Patients hold on to a bent steel tube on the back of an X-ray detector. Each of its two ends is held by two M6 screws that go right through the tube. Tightened hard, they would flatten it, and the open ends are sharp and collect dirt. One part per end should cure both.

- Tube: 25 mm outside, 2 mm wall, cut square.
- Screw holes: 6.6 mm across the tube, 25 and 85 mm from its end.
- The tube is straight for 150 mm from the end.
- Load: the patient's 200 N, half at each end, acts 134 mm beyond the inner screw.
- Touched by patients, wiped with disinfectant.
- 400 a year, two for each detector.

Both problems sit at the same end of the tube, so one solid plug fills it under the screws and closes it. It is turned from 6061 aluminium bar: a round piece, light, with no tool to pay for.

The shank is 20.7 mm in a 21 mm bore. It slides in by hand if the tube is seamless precision tube, which must be ordered: the seam inside a welded one can stand higher than the 0.3 mm of play. The tube can give only those 0.3 mm before it rests on solid metal. It reaches 97 mm in, 12 mm past the second screw and well short of the bend. Two 6.6 mm cross holes match those in the tube, so the screws also keep the plug in place and no glue is needed.

The patient's 100 N a side, 194 mm from the outer screw, pulls the inner one with about 320 N (screws 60 mm apart). That is little against a tight M6, provided the tube doesn't yield under the head.

A 3 mm cap of the tube's own 25 mm diameter covers the cut edge. Its rim has a 1 mm chamfer for the hand. The cap is painted blue like the tube, because some disinfectants attack bare aluminium; the shank is masked, so that paint doesn't take up its play.

The part in build123d (millimetres):

```python
"""Handle plug. Fills the tube under both screws."""

import math
from build123d import *

RIGHT = (1, 0, 0)
FRONT = (0, 0, 1)
BACK = (0, 0, -1)
ADD = Mode.ADD
CUT = Mode.SUBTRACT
CLEAR = {3: 3.4, 4: 4.5, 5: 5.5, 6: 6.6, 8: 9, 10: 11, 12: 13.5}
LEAD_IN = 0.5
HANDLE_D = 25
HANDLE_WALL = 2
HANDLE_X = (125, 324, 352)
HANDLE_SCREW_X = (150, 210)


def path(corners, closed=True):
    """Lines and tangent arcs through corners (x, y) or (x, y, radius)."""
    points, edges = [Vector(c[0], c[1]) for c in corners], []
    start = here = None
    for k, (corner, point) in enumerate(zip(corners, points)):
        radius = corner[2] if len(corner) > 2 else 0
        a, b = (point - points[k - 1]).normalized(), (points[(k + 1) % len(points)] - point).normalized()
        turn = math.atan2(a.cross(b).Z, a.dot(b))
        run = radius * abs(math.tan(turn / 2))
        if here is None:
            start = point - a * run
        elif (point - a * run - here).length > 1e-6:
            assert (point - a * run - here).dot(a) > 0, f"no room for the radius at {corner}"
            edges.append(Edge.make_line(here, point - a * run))
        if radius:
            edges.append(Edge.make_three_point_arc(point - a * run, point + (b - a).normalized() * (radius / math.cos(turn / 2) - radius), point + b * run))
        here = point + b * run
    return edges + ([Edge.make_line(here, start)] if closed and (here - start).length > 1e-6 else [])


def outline(corners):
    face = Face(Wire(path(corners)))
    return face if face.normal_at().Z > 0 else -face


def at(point, way=FRONT, x_dir=None):
    """A place whose z points along way."""
    return Plane(point, x_dir=x_dir or (BACK if abs(way[0]) == 1 else RIGHT if way[0] == 0 else FRONT), z_dir=way).location


def turned(profile, mode=ADD, place=Location()):
    """Revolves the corners (radius, z) about the z of place."""
    revolve(place * Plane.XZ.location * outline(profile), Axis(place.position, Plane(place).z_dir), mode=mode)


def sleeve(bore, steps, lead=LEAD_IN):
    """The profile of a turned piece with chamfered ends; steps are (diameter, from, to), in rising z."""
    (first, z0, _), (last, _, z1) = steps[0], steps[-1]
    outside = [(d / 2, z) for d, a, b in steps for z in (a, b)]
    outside = [(first / 2 - lead, z0), (first / 2, z0 + lead), *outside[1:-1], (last / 2, z1 - lead), (last / 2 - lead, z1)]
    return outside + ([(bore / 2 + lead, z1), (bore / 2, z1 - lead), (bore / 2, z0 + lead), (bore / 2 + lead, z0)] if bore else [(0, z1), (0, z0)])


def holes(points, d, depth, way=FRONT, head=None, sink=0):
    """Drills in at the points, on a face that looks along way; head: a counterbore (diameter, depth); sink: a 90 degree countersink's diameter."""
    mouth = [(head[0] / 2, 0), (head[0] / 2, -head[1]), (d / 2, -head[1])] if head else [(sink / 2, 0), (d / 2, (d - sink) / 2)] if sink else [(d / 2, 0)]
    tool = Solid.revolve(Plane.XZ * outline([(0, 0), *mouth, (d / 2, -depth), (0, -depth)]), 360, Axis.Z)
    add([at(p, way) * tool for p in points], mode=CUT)


depths = [x - HANDLE_X[0] for x in HANDLE_SCREW_X]
with BuildPart() as part:
    turned(sleeve(0, [(HANDLE_D - 2 * HANDLE_WALL - 0.3, -depths[1] - 12, 0), (HANDLE_D, 0, 3)], 1))
    holes([(HANDLE_D / 2, 0, -depth) for depth in depths], CLEAR[6], HANDLE_D, RIGHT)

result = part.part
```
